Design the holder for the video antenna at the tail of an FPV quadcopter, 500 a year. The antenna is a stalk of 3 to 3.5 mm with a 1.13 mm coax, whose plug is too big to thread through a hole. It should lean back, away from the battery on the roof, and bend in a crash.

The holder sits on two upright knurled posts, 4.5 mm in diameter and 20 mm apart. Below it on the posts is another soft mount; above it the roof is screwed down and leaves 8.4 mm. The whole stack should be squeezed lightly there, so that nothing rattles. The roof's tail ends 3.1 mm behind the posts' centres, and the antenna has to pass behind it. Our moulds take one side core at most.

One soft piece can grip both posts and antenna, so I mould it in TPU. The sleeves have 4.3 mm bores on the 4.5 mm posts. They are 8.8 mm high for an 8.4 mm space, and the roof squeezes out the 0.4 mm.

A saddle between the sleeves reaches back past the roof and carries a 6.8 mm tube that leans back 40 degrees. Its 2.9 mm bore springs open on a stalk of 3 to 3.5 mm. A 1.2 mm slit along the tube lets the coax in from the side, so the plug never has to pass.

The leaning tube needs the mould's only side core for its underside. Its bore is therefore drilled afterwards in a jig, 20 mm deep, right through the saddle. Two pockets hollow the saddle from below and leave a sloping roof, 2.2 mm measured upright and 1.8 mm square to its face, so that the walls cool evenly.

The part in build123d (millimetres):

```python
"""Antenna mount. Holds the video antenna's stalk."""

from build123d import *

BAY_H = 25
LEAD_IN = 0.3
CORNER_R = 1.2
WINDOW_R = 1.1
DRAFT = 0.6  # degrees, on the upright walls of the TPU pieces
REAR_POST = (-62.5, 10)
SLEEVE_D = 7.6
SLEEVE_BORE = 4.3  # stretches over the post's knurl
STACK_SQUEEZE = 0.4  # the free stack is so much higher than the bay, and the top plate clamps it
RX_H = 2.6
GPS_H = 14
ANTENNA_H = BAY_H - RX_H - GPS_H + STACK_SQUEEZE
SADDLE_NOSE = (-12, 2.2)
SADDLE_SIDE = [(0, 0, 0), (0, 7.2, 0), (-4.4, 7.2, 1.5), (*SADDLE_NOSE, 1.2), (-8, 0, 0)]
SADDLE_PLAN = [(-2.2, 12.8), (-12.4, 6)]
SADDLE_POCKET, SADDLE_ROOF = [(-4, 3), (-4, 9.2), (-9, 5.9), (-9, 3)], 2.2  # for even walls
TUBE_MOUTH = (-13.1, 12.1)
TUBE_LEAN = 40
TUBE_D, TUBE_L = 6.8, 11
TUBE_LIP_R = 0.6
TUBE_BLEND_R = 1
TUBE_BORE = 2.9  # springs open on stalks of 3 to 3.5
TUBE_BORE_L = 20
TUBE_SLIT = 1.2  # passes a 1.13 mm coax
TUBE = Plane((TUBE_MOUTH[0], 0, TUBE_MOUTH[1])).rotated((0, -TUBE_LEAN, 0))
ON_FLOOR = (Align.CENTER, Align.CENTER, Align.MIN)


def mirrored(corners):
    """The same corners on the right side, in the opposite order."""
    return [(x, -y, *radius) for x, y, *radius in reversed(corners)]


def both_sides(*points):
    return [(x, side * y) for x, y in points for side in (1, -1)]


def rounded(corners, radius=CORNER_R):
    """A sketch through the corners, each rounded by its own radius or by the general one."""
    points = [corner[:2] for corner in corners]
    area = sum(x0 * y1 - x1 * y0 for (x0, y0), (x1, y1) in zip(points, points[1:] + points[:1]))
    with BuildSketch() as sketch:
        Polygon(*(points if area > 0 else points[::-1]), align=None)
        for x, y, *own in corners:
            if r := own[0] if own else radius:
                fillet(sketch.vertices().sort_by_distance((x, y, 0))[0], r)
    return sketch.sketch


def symmetric(half, radius=CORNER_R):
    return rounded(half + mirrored(half), radius)


SLEEVES = both_sides((0, REAR_POST[1]))


def drafted(plan, low, widest, high):
    """A plan extruded from low to high, with draft both ways from the height at which it is widest."""
    with BuildPart() as block:
        for end in {low, high} - {widest}:
            extrude(Plane.XY.offset(widest) * plan, end - widest, taper=DRAFT)
    return block.part


def sleeves(height, widest):
    with BuildSketch() as plan:
        with Locations(*SLEEVES):
            Circle(SLEEVE_D / 2)
    return drafted(plan.sketch, 0, widest, height)


def sleeve_bores(height):
    """The room of both rear posts, with a lead-in at the lower end."""
    with BuildPart() as bores:
        with Locations(*SLEEVES):
            Cylinder(SLEEVE_BORE / 2, height, align=ON_FLOOR)
            Cone(SLEEVE_BORE / 2 + LEAD_IN, SLEEVE_BORE / 2, LEAD_IN, align=ON_FLOOR)
    return bores.part


def saddle_pockets():
    """They hollow the saddle from below, on both sides of the tube."""
    with BuildPart() as pockets:
        extrude(rounded(SADDLE_POCKET, 0), ANTENNA_H, taper=DRAFT)
        fillet(pockets.edges().group_by(Axis.Z)[1], WINDOW_R)
        extrude(Plane.XZ * Pos(0, -SADDLE_ROOF) * rounded(SADDLE_SIDE, 0), BAY_H, both=True, mode=Mode.INTERSECT)
        mirror(about=Plane.XZ)
    return pockets.part


def antenna_body():
    """A saddle between the rear posts, and the slit tube on it, still without its bore."""
    with BuildPart() as body:
        add(drafted(symmetric(SADDLE_PLAN, 0), 0, SADDLE_NOSE[1], ANTENNA_H))
        extrude(Plane.XZ * rounded(SADDLE_SIDE, 0), BAY_H, both=True, mode=Mode.INTERSECT)
        with BuildSketch(TUBE.offset(-TUBE_L)):
            Circle(TUBE_D / 2)
        extrude(amount=TUBE_L)
        fillet(body.edges(Select.NEW), TUBE_BLEND_R)
        fillet(body.faces().sort_by(Axis(TUBE.origin, TUBE.z_dir))[-1].edges(), TUBE_LIP_R)
        add(sleeves(ANTENNA_H, SADDLE_NOSE[1]))
        with BuildSketch(Plane(TUBE.origin, x_dir=TUBE.z_dir, z_dir=TUBE.x_dir)):
            Rectangle(2 * TUBE_BORE_L, TUBE_SLIT)
        extrude(amount=TUBE_D + TUBE_BLEND_R, taper=-2 * DRAFT, mode=Mode.SUBTRACT)
        add([sleeve_bores(ANTENNA_H), saddle_pockets()], mode=Mode.SUBTRACT)
    return body.part


with BuildPart() as mount:
    add(antenna_body())
    with Locations(TUBE):
        CounterSinkHole(TUBE_BORE / 2, TUBE_BORE / 2 + LEAD_IN, TUBE_BORE_L, counter_sink_angle=90)

result = mount.part
```
